Technicians reach a drone's autopilot through a cover in the top of the wing. The cover is thin and needs a frame to be screwed to and sealed against.

Datum: x forward from the wing latches, y to port from the middle line, z up from the ground.
- Opening in the upper skin: tip at x -20, half width 38 at x -45, 52 at x -111, 50 at x -160 and 42 at x -200, where it is open to the tail cone.
- The wing's top is at z 325 at the front and z 320 at the rear on the middle line, and about z 317 at the side screws.
- Upper skin 0.8 mm, cover 0.9 mm, both flush outside.
- Five M3 screws, square to the surface: (-30, 0), (-111, ±44), (-190, ±34). They are undone often.
- Foam tape 3.5 by 1.5 mm must lie outside the screws.
- The autopilot, 76 by 44 mm, is centred at x -100 and must stay within reach.
- 40 a year; showers and sun.

The frame follows a domed surface and needs bosses square to it at five different angles. Printing in PA12 gives both without tooling.

It is a ledge about 2.6 mm thick at the middle and a little thicker toward the sides. It reaches 5 mm out under the upper skin for the glue, and about 14 mm in under the cover. The opening that remains is still wider than the autopilot.

The seal runs in a groove whose floor is 2 mm under the outside. The cover takes 0.9 mm of that, so the 1.5 mm tape is pressed to 1.1 mm, by over a quarter. The groove lies outside the screws, so water at a screw hole gets past it. The insert holes run right through their bosses, and the electronics lie below: each screw therefore has a sealing washer, 1 mm thick, under its head. A 6 mm screw then reaches 5 mm under the outside, which gives it 3.8 mm of thread in a 4 mm insert set 1.2 mm deep. Rain would also get round the seal at the rear, where the ledge ends at x -199.5, just short of the tail cone. That gap of about 0.6 mm is filled with elastic adhesive over the ledge's whole width, level with the ledge's top, and the adhesive sets before the cover goes on.

Threads in nylon would wear with frequent opening. Bosses of 8.4 mm with 4 mm holes take metal inserts.

The part in FreeCAD (millimetres):

```python
"""Cover frame. A ledge under the upper skin, with the rear cover's inserts and the groove of its seal"""

import math
import FreeCAD as App
import Part
from FreeCAD import Vector

BOND = 0.1  # glue line
WING_WALL = 0.8
COVER_WALL = 0.9
JOINT_Y = 447
WING = [(0, 325, -200, 313, 283, 3, 7.5, 30), (36, 312, -200, 312.5, 283, 3.5, 8.5, 30), (55, 293, -200, 311.5, 283.5, 6, 13, 31),
        (70, 275, -198, 307.5, 284.5, 7.5, 18, 31), (100, 246, -194, 304, 287, 8, 21, 27), (132, 224, -189, 304, 290, 8, 22, 24),
        (178, 205, -184, 308, 295, 8, 21.5, 22), (240, 190, -177, 314, 301, 8, 20.5, 20.5), (330, 172, -168, 322.5, 310.5, 8, 19, 19),
        (447, 155, -158, 333, 323, 7.5, 17.2, 17.2), (830, 101, -141, 368.5, 361.5, 5.8, 13.3, 13.3), (1115, 60, -132, 395, 391, 4.6, 10.5, 10.5),
        (1367, 23, -131, 419, 417, 3.6, 8.5, 8.5), (1510, -9, -138, 437, 435, 2.8, 7.2, 7.2), (1590, -38, -149, 453, 451, 2.3, 6.3, 6.3),
        (1660, -73, -164, 472, 470, 1.8, 5.4, 5.4), (1730, -121, -185, 496, 495, 1.2, 4.3, 4.3), (1800, -179, -212, 525, 525, 0.6, 3, 3)]
HUMP = [(0, 36), (20, 35), (36, 31), (48, 23), (56, 12), (64, 3.5), (78, 0), (100, 0), (1800, 0)]  # y, rise of the top at the trailing edge
CENTRE_STATIONS = [0, 9, 18, 26, 33, 39, 44, 48, 52, 56, 60, 64, 69, 75, 82, 91, 102, 115, 130, 147, 166, 187, 210, 235, 260, 285, 310, 335, 358, 378, 395, 408, 419, 429, 438, JOINT_Y - BOND]
CONE_X = -200
SEAL_BED = 2
COVER = [(-20, 0), (-24, 20), (-45, 38), (-111, 52), (-160, 50), (CONE_X, 42)]  # x, half width of the rear cover
COVER_SCREWS = [(-30, 0), (-111, 44), (-111, -44), (-190, 34), (-190, -34)]


def faired(rows):
    """A function that runs smoothly through the rows without overshoot, and straight on past the ends."""
    at, values = [r[0] for r in rows], [r[1:] for r in rows]
    steps = [b - a for a, b in zip(at, at[1:])]
    rates = [[(v - u) / h for u, v in zip(a, b)] for a, b, h in zip(values, values[1:], steps)]
    inner = [[3 * (g + h) / ((g + 2 * h) / p + (2 * g + h) / q) if p * q > 0 else 0 for p, q in zip(a, b)] for a, b, g, h in zip(rates, rates[1:], steps, steps[1:])]
    slopes = [rates[0], *inner, rates[-1]]

    def row(s):
        if not at[0] < s < at[-1]:
            k = -1 if s >= at[-1] else 0
            return [v + p * (s - at[k]) for v, p in zip(values[k], slopes[k])]
        k = sum(a <= s for a in at) - 1
        t, h = (s - at[k]) / steps[k], steps[k]
        return [(1 + 2 * t) * (1 - t) ** 2 * a + t * (1 - t) ** 2 * h * p + t * t * (3 - 2 * t) * b + t * t * (t - 1) * h * q for a, b, p, q in zip(values[k], values[k + 1], slopes[k], slopes[k + 1])]
    return row


def spaced(a, b, steps):
    return [a + (b - a) * k / steps for k in range(steps + 1)]


def spline(points):
    curve = Part.BSplineCurve()
    curve.interpolate(Points=points, Parameters=[float(k) for k in range(len(points))])
    return curve.toShape()


def joined(*runs):
    """A closed outline: a spline through each run of points, and straight lines between the runs."""
    edges = []
    for run, following in zip(runs, (*runs[1:], runs[0])):
        edges.append(spline(run))
        edges.append(Part.LineSegment(run[-1], following[0]).toShape())
    return Part.Wire(edges)


def loft(wires):
    return Part.makeLoft(wires, True, False, False, 8)


def foil(t):
    """Half thickness of a NACA four-digit section, 1 at most, at t squared of the chord."""
    u = t * t
    return 2.969 * t - 1.26 * u - 3.516 * u ** 2 + 2.843 * u ** 3 - 1.036 * u ** 4


class Aerofoil:
    """A flying surface along y. row(y) gives leading and trailing edge, their heights, camber, half thicknesses and hump."""

    def __init__(self, row, wall):
        self.row, self.wall = row, wall

    def point(self, y, t, side):
        le, te, z_le, z_te, camber, above, below, hump = self.row(y)
        u = t * t
        mean = z_le + (z_te - z_le) * u + camber * u * (1 - u) * (5.2 - 2.6 * u)
        return Vector(le + (te - le) * u, y, mean + side * ((above if side > 0 else below) * foil(t) + self.wall * u + BOND / 2) + hump * u * (side > 0))

    def at(self, y, t, side, depth=0.0):
        """The point that lies depth under the outside."""
        p = self.point(y, t, side)
        if not depth:
            return p
        inward = Vector(0, -side, 0).cross(self.point(y, t + 0.002, side) - self.point(y, t - 0.002, side)).normalize()
        slope = inward.dot(self.point(y + 0.5, t, side) - self.point(y - 0.5, t, side))
        return p + inward * (depth * math.hypot(1, min(abs(slope), 1)))

    def t_at(self, x, y):
        le, te = self.row(y)[:2]
        return math.sqrt(min(max((le - x) / (le - te), 0), 1.1))

    def t_under(self, x, y, side, depth):
        t = self.t_at(x, y)
        for _ in range(4 if depth else 0):
            t = self.t_at(self.point(y, t, side).x + x - self.at(y, t, side, depth).x, y)
        return t

    def on(self, x, y, side, depth=0.0):
        """The point over or under x, y on that side."""
        return Vector(x, y, self.at(y, self.t_under(x, y, side, depth), side, depth).z)


wing_row, hump_row = (faired([*((-y, *row) for y, *row in rows[:0:-1]), *rows]) for rows in (WING, HUMP))
wing = Aerofoil(lambda y: (*wing_row(y), *hump_row(y)), WING_WALL)


def bore(place, d, z0, z1):
    origin, normal = place
    return Part.makeCylinder(d / 2, z1 - z0, origin + normal * z0, normal)


def slab(face, z0, z1):
    return face.translated(Vector(0, 0, z0)).extrude(Vector(0, 0, z1 - z0))


def ahead(x):
    """The room in front of x."""
    return Part.makeBox(-x, 198, 400, Vector(x, -99, 100))


def wing_place(x, y):
    """A point on the wing's top, and the direction square to it."""
    normal = (wing.on(x + 1, y, 1) - wing.on(x - 1, y, 1)).cross(wing.on(x, y + 1, 1) - wing.on(x, y - 1, 1))
    return wing.on(x, y, 1), normal.normalize()


COVER_PLACES = [wing_place(x, y) for x, y in COVER_SCREWS]


def cover_outline(grow=0.0):
    """The rear cover's plan, open toward the tail cone."""
    rear = CONE_X - 5
    half = [Vector(x + grow * (1 - y / 52), y + grow * min(y / 45, 1), 0) for x, y in COVER]
    run = [*(Vector(p.x, -p.y, 0) for p in half[:0:-1]), *half]
    curve = Part.BSplineCurve()
    curve.interpolate(run)
    sides = Part.makePolygon([run[-1], Vector(rear, run[-1].y, 0), Vector(rear, run[0].y, 0), run[0]])
    return Part.Face(Part.Wire([curve.toShape(), *sides.Edges]))


FULL_STATIONS = [*(-y for y in CENTRE_STATIONS[:0:-1]), *CENTRE_STATIONS]
COVER_STATIONS = [y for y in FULL_STATIONS if abs(y) <= 64]


def cover_band(start, thick):
    """What lies under the rear cover's outside, from a depth on."""
    def strip(y):
        run = [wing.on(x, y, 1, start) for x in spaced(-8, CONE_X + 0.5, 6)]  # elastic adhesive fills the gap to the tail cone
        return joined(run, [p - Vector(0, 0, thick + abs(y) / 40) for p in run[::-1]])
    return loft([strip(y) for y in COVER_STATIONS])


def cover_seal_room(grow, top):
    """A ring outside the cover's screws, from the seal's bed up to a depth."""
    def strip(y):
        return joined(*([wing.on(x, y, 1, depth) for x in spaced(-8, CONE_X + 0.5, 6)[::turn]] for depth, turn in ((top, 1), (SEAL_BED, -1))))
    outer = slab(cover_outline(grow - 1), 200, 400).common(ahead(CONE_X + 1.5 - grow))
    inner = slab(cover_outline(-4.5 - grow), 200, 400).common(ahead(CONE_X + 5 + grow))
    return loft([strip(y) for y in COVER_STATIONS]).common(outer).cut(inner)


ledge = cover_band(COVER_WALL + 1.5 * BOND, 2.6)
ledge = ledge.common(slab(cover_outline(5), 200, 400))
ledge = ledge.cut(slab(cover_outline(-14), 200, 400).common(ahead(CONE_X + 16)))
ledge = ledge.cut(cover_seal_room(0.3, 0))
ledge = ledge.fuse([bore(place, 8.4, -8.5, -2.4) for place in COVER_PLACES]).removeSplitter()
ledge = ledge.cut([bore(place, 4, -9, 1) for place in COVER_PLACES])  # right through; sealing washers under the screws' heads keep the rain out

result = ledge
Part.show(result)
```
